- This arm links the shoulder and elbow of an assembly robot; the two vertical axes are 300 mm apart and must be parallel.
- Datum: shoulder axis, at the shoulder reducer's upper face.
- Shoulder reducer, below: 110 mm in diameter, twelve M4 screws on 102 mm, one 3 mm dowel.
- Elbow reducer, above: its face is 63 mm up, 90 mm in diameter, twelve M3 on 84 mm, one 3 mm dowel. Both faces hold grease.
- Two buffers below, 81.5 mm toward the elbow and 17 mm to each side: 20 mm spigots 7 mm long, M6, 1.7 kN sideways.
- Two 9.5 mm stop posts above, 242 mm out and 16 mm to each side: M5, 1.3 kN sideways.
- A moulded cap on each end: four M3 screws, 52 mm to each side, 3 and 54 mm above the datum.
- Load: 350 N upward at a tool 300 mm beyond the elbow, which may stand at a right angle.
- Free height: from 6 mm below the datum to 68 mm above.
- 2,000 a year.

With the elbow at a right angle, the tool twists this arm with 350 N × 0.3 m = 105 N m. A closed tube resists that best, and an extrusion gives it without a casting die.

The 6063-T6 section is 116 × 69 mm with 8 mm sides. Its floor is 15 mm and its roof 14 mm thick, because each joint takes a 3 mm recess and blind threads below it: 8.6 mm for M4, 7.8 mm for M3. These threads don't break into the hollow. Each recess also has an O-ring groove.

At 409 mm long, the arm ends 6 mm outside the shoulder reducer and 3 mm outside the elbow's.

The underside and the shoulder's seat are milled in one clamping. The arm then lies on that face while the elbow's seat is cut, which keeps the axes parallel. Buffers and posts stand in bored seats, 7 and 6 mm deep, so the bores take the side load and the screws only clamp.

CAD program (build123d, mm):

```python
"""First arm. Origin on the shoulder axis, at the arm's underside, 3 mm below the brief's datum; the elbow lies toward -X."""

import functools
import math
from build123d import *

ARM_1 = 300
LEAD_IN = 0.5
PITCH = {3: 0.5, 4: 0.7, 5: 0.8, 6: 1, 10: 1.5, 25: 1.5}
CORD, GLAND_WIDE, GLAND_DEEP = 1.5, 2, 1.15  # O-rings and their grooves
PRESS = -0.02
REAM_STOCK = 0.2
MARK_WIDE, MARK_DEEP = 1.587, 0.4  # witness marks, which line up at each axis's zero


def circle_of(diameter, count, start=0):
    return [(diameter / 2 * math.cos(a), diameter / 2 * math.sin(a)) for a in (math.radians(start + 360 * k / count) for k in range(count))]


def both_sides(points):
    return [(x, side * y) for x, y in points for side in (-1, 1)]


def both_hands(points):
    return [(side * x, y) for x, y in points for side in (-1, 1)]


BEAM_FRONT, BEAM_REAR, BEAM_HALF, BEAM_HIGH = -348, 61, 58, 69
BEAM_CHAMFER, BEAM_CORNER = (12, 9), 5
BEAM_ROOM = [(50, 15, 4), (50, 55, 10)]
BEAM_FLUTES, BEAM_FLUTE_R, BEAM_FLUTE_DEEP = [19.5 + 4.2 * k for k in range(5)], 1.6, 0.6
RING_RECESS = 3
RING_PIN_DEEP = 4.5
ELBOW_MARK = (-ARM_1 + 48, -ARM_1 + 60)
RING_THREAD, BEAM_THREAD = {4: 8.6, 3: 7.8}, 8.8  # tapped depths
CAP_SCREWS = both_hands([(52, 6), (52, 57)])
BUFFERS = both_sides([(-81.5, 17)])
BUFFER_SPIGOT = 20
BUFFER_SUNK = 7
ELBOW_STOPS = both_sides([(-ARM_1 + 58, 16)])
SLEEVE_D = 9.5
SLEEVE_SUNK = 6
TIE_POINTS = [(-258, -41), (-112, 41)]  # spare threads, closed by screws
SIZE_25 = dict(outer=110, spline=85, teeth=63.5, pilot=66, ring=11.5, flange=29.5, long=34, screw=4, roller=3, hub=3, oring=90,
               ring_bolts=circle_of(102, 12), ring_pin=circle_of(102, 1, 15), spline_bolts=circle_of(77, 16), spline_pin=circle_of(77, 1, 11.25))
SIZE_20 = dict(outer=90, spline=70, teeth=51, pilot=54, ring=11, flange=25, long=29, screw=3, roller=2.5, hub=-3.5, oring=74,
               ring_bolts=circle_of(84, 12), ring_pin=circle_of(84, 1, 15), spline_bolts=circle_of(62, 16, 11.25), spline_pin=circle_of(62, 1))
UNIT_PIN = 3


def outline(points):
    """A face through corners (x, y) or (x, y, radius)."""
    with BuildSketch() as sketch:
        Polygon(*[p[:2] for p in points], align=None)
        for x, y, *radius in points:
            if any(radius):
                fillet(sketch.vertices().sort_by_distance((x, y, 0))[0], radius[0])
    return sketch.sketch


def symmetric(half):
    """The corners of a right half, followed by those of the left."""
    return half + [(-x, *rest) for x, *rest in reversed(half)]


def from_below(points):
    return [(x, -y) for x, y in points]


def half_section(points):
    """Corners (radius, z), to revolve about Z."""
    return Plane.XZ * outline(points)


def pilot_depth(size, thread):
    return thread + 1.5 * PITCH[size] + 0.25


@functools.cache
def drilled(d, depth):
    """A blind hole down from z = 0, with the drill's point."""
    with BuildPart() as hole:
        revolve(half_section([(0, 0), (d / 2, 0), (d / 2, -depth), (0, -depth - 0.3 * d)]), Axis.Z)
    return hole.part


@functools.cache
def tapped(size, thread):
    with BuildPart() as hole:
        add(drilled(size - PITCH[size], pilot_depth(size, thread)))
        Cylinder(size / 2, thread, align=DOWN)
    return hole.part


@functools.cache
def reamed(d, fit, depth):
    """A dowel's blind hole, drilled a little deeper than it is reamed."""
    with BuildPart() as hole:
        add(drilled(d - REAM_STOCK, depth + 1))
        Cylinder((d + fit) / 2, depth, align=DOWN)
    return hole.part


def witness_mark(start, end):
    """A shallow slot along x, down from z = 0."""
    with BuildPart() as mark:
        with BuildSketch():
            with Locations(((start + end) / 2, 0)):
                SlotCenterToCenter(end - start, MARK_WIDE)
        extrude(amount=-MARK_DEEP)
    return mark.part


@functools.cache
def seat(d, depth):
    """A bore down from z = 0, with its lead-in."""
    with BuildPart() as bore:
        revolve(half_section([(0, 0), (d / 2 + LEAD_IN, 0), (d / 2, -LEAD_IN), (d / 2, -depth), (0, -depth)]), Axis.Z)
    return bore.part


def facing_up(points, z):
    return [Pos(x, y, z) for x, y in points]


def facing_down(points, z):
    return [Pos(x, y, z) * FLIP for x, y in points]


def facing_x(points, x, way):
    return [Location(Plane((x, y, z), (0, way, 0), (way, 0, 0))) for y, z in points]


DOWN = (Align.CENTER, Align.CENTER, Align.MAX)
FLIP = Rot(180, 0, 0)
CUT = Mode.SUBTRACT


def beam_outline(inset=0):
    half, top, (run, rise) = BEAM_HALF - inset, BEAM_HIGH - inset, BEAM_CHAMFER
    return outline(symmetric([(half, inset, max(BEAM_CORNER - inset, 1.5)), (half, top - rise + inset / 2, max(9 - inset, 2)), (half - run + inset * 2 / 3, top, max(12 - inset, 2))]))


def beam_section(stock=0):
    """As extruded, a land stands under the arm; it is milled off, and leaves the datum of both joints."""
    with BuildSketch() as section:
        add(beam_outline())
        if stock:
            add(outline(symmetric([(BEAM_HALF - BEAM_CORNER - 3, -stock, 3), (BEAM_HALF - BEAM_CORNER, 0)])))
        add(outline(symmetric(BEAM_ROOM)), mode=CUT)
        with Locations(both_hands([(BEAM_HALF + BEAM_FLUTE_R - BEAM_FLUTE_DEEP, z) for z in BEAM_FLUTES])):
            Circle(BEAM_FLUTE_R, mode=CUT)
        fillet([v for v in section.vertices() if abs(abs(v.X) - BEAM_HALF) < 0.01 and BEAM_FLUTES[0] - 2 < v.Y < BEAM_FLUTES[-1] + 2], BEAM_FLUTE_R)
    return section.sketch


with BuildPart() as arm:
    extrude(Plane.YZ.offset(BEAM_FRONT) * beam_section(), BEAM_REAR - BEAM_FRONT)
    for unit, face in ((SIZE_25, Location() * FLIP), (SIZE_20, Pos(-ARM_1, 0, BEAM_HIGH))):
        floor = face * Pos(0, 0, -RING_RECESS)
        with Locations(face):
            add(seat(unit["outer"], RING_RECESS), mode=CUT)
        with BuildSketch(floor):
            Circle((unit["oring"] + CORD + GLAND_WIDE) / 2)
            Circle((unit["oring"] + CORD - GLAND_WIDE) / 2, mode=CUT)
        extrude(amount=-GLAND_DEEP, mode=CUT)
        with Locations([floor * Pos(x, y) for x, y in unit["ring_bolts"]]):
            add(tapped(unit["screw"], RING_THREAD[unit["screw"]]), mode=CUT)
        with Locations([floor * Pos(x, y) for x, y in from_below(unit["ring_pin"])]):
            add(reamed(UNIT_PIN, PRESS, RING_PIN_DEEP), mode=CUT)
    with Locations(facing_down(BUFFERS, 0)):
        add(seat(BUFFER_SPIGOT, BUFFER_SUNK), mode=CUT)
        Cylinder(6 / 2, BEAM_HIGH / 2, align=DOWN, mode=CUT)
    with Locations(facing_up(ELBOW_STOPS, BEAM_HIGH)):
        add(seat(SLEEVE_D, SLEEVE_SUNK), mode=CUT)
        Cylinder(5 / 2, BEAM_HIGH / 2, align=DOWN, mode=CUT)
    with Locations((0, 0, BEAM_HIGH)):
        add(witness_mark(*ELBOW_MARK), mode=CUT)
    with Locations(facing_up(TIE_POINTS, BEAM_HIGH)):
        add(tapped(5, BEAM_THREAD - 1.5), mode=CUT)
    with Locations(facing_x(CAP_SCREWS, BEAM_FRONT, -1) + facing_x(CAP_SCREWS, BEAM_REAR, 1)):
        add(tapped(3, BEAM_THREAD), mode=CUT)

result = arm.part
```
